- One of five identical pieces that stack into a foot 30 mm high. The foot holds the upright of a wind-tunnel stand on a round force sensor.
- Datum: the sensor's axis, x downwind, y to starboard.
- The upright's lower end is 24 mm along x and 16 mm along y, centred, and passes through all five pieces.
- Four M3 studs pass at (±9.5, ±16.45). Two 3 mm dowels pass at (16.45, 9.5) and (-16.45, -9.5) and set the direction.
- A moving rod end sweeps the space beyond x = 18 and y = 21.5. Keep 3 mm away from it.
- The wind tips the upright with 1.6 N m at the top of the foot.
- Dry laboratory; ten pieces a year.

Five pieces in 30 mm make each 6 mm thick, a stock acrylic sheet. Ten a year suit laser cutting, and the upright can be cemented in.

The slot is 24.1 x 16.1 mm, which leaves 0.05 mm a side for cement if the upright measures its nominal 16 mm. That 16 mm is three acrylic sheets, 6 + 4 + 6 mm, and sheet can be several tenths off its nominal thickness. So measure the upright first, and cut the slot 0.1 mm wider than it in y. Held over the foot's height, the 1.6 N m becomes a couple of about 80 N at 20 mm, or 0.5 MPa on a 16 x 10 mm patch.

The outline is 46 x 44 mm. A square corner would stand in the rod end's path, so the corners are cut by 10 mm at 45° and rounded. That leaves just over 3 mm.

The stud holes are 3.4 mm, so they don't fight the dowels. The dowel holes are reamed to 3.05 mm and do the locating. The thinnest wall, between a dowel hole and a corner of the slot, is 3.1 mm.

The model, in OpenSCAD:

```openscad
// Foot layer.

$fn = 96;

stand_plate = 6;  // acrylic of the stand
thin_plate = 4;
slot_play = 0.1;
pin_play = 0.05;
m3_clear = 3.4;
sensor_pcd = 38;
dowel_d = 3;
dowel_hole = dowel_d + pin_play;
foot = [46, 44];
foot_corner = 10;
foot_r = 4;
foot_studs = [60, 120, 240, 300];  // angles on the sensor's pitch circle
foot_dowels = [30, 210];
tang_w = 24;
strut_gap = thin_plate;
strut_pack = strut_gap + 2 * stand_plate;

module outline() {
    offset(r = foot_r) offset(delta = -foot_r)
        hull() {
            square([foot.x - 2 * foot_corner, foot.y], center = true);
            square([foot.x, foot.y - 2 * foot_corner], center = true);
        }
}

module holes(angles, d) {
    for (a = angles)
        rotate(a) translate([sensor_pcd / 2, 0]) circle(d = d);
}

linear_extrude(height = stand_plate)
    difference() {
        outline();
        square([tang_w + slot_play, strut_pack + slot_play], center = true);
        holes(foot_studs, m3_clear);
        holes(foot_dowels, dowel_hole);
    }
```
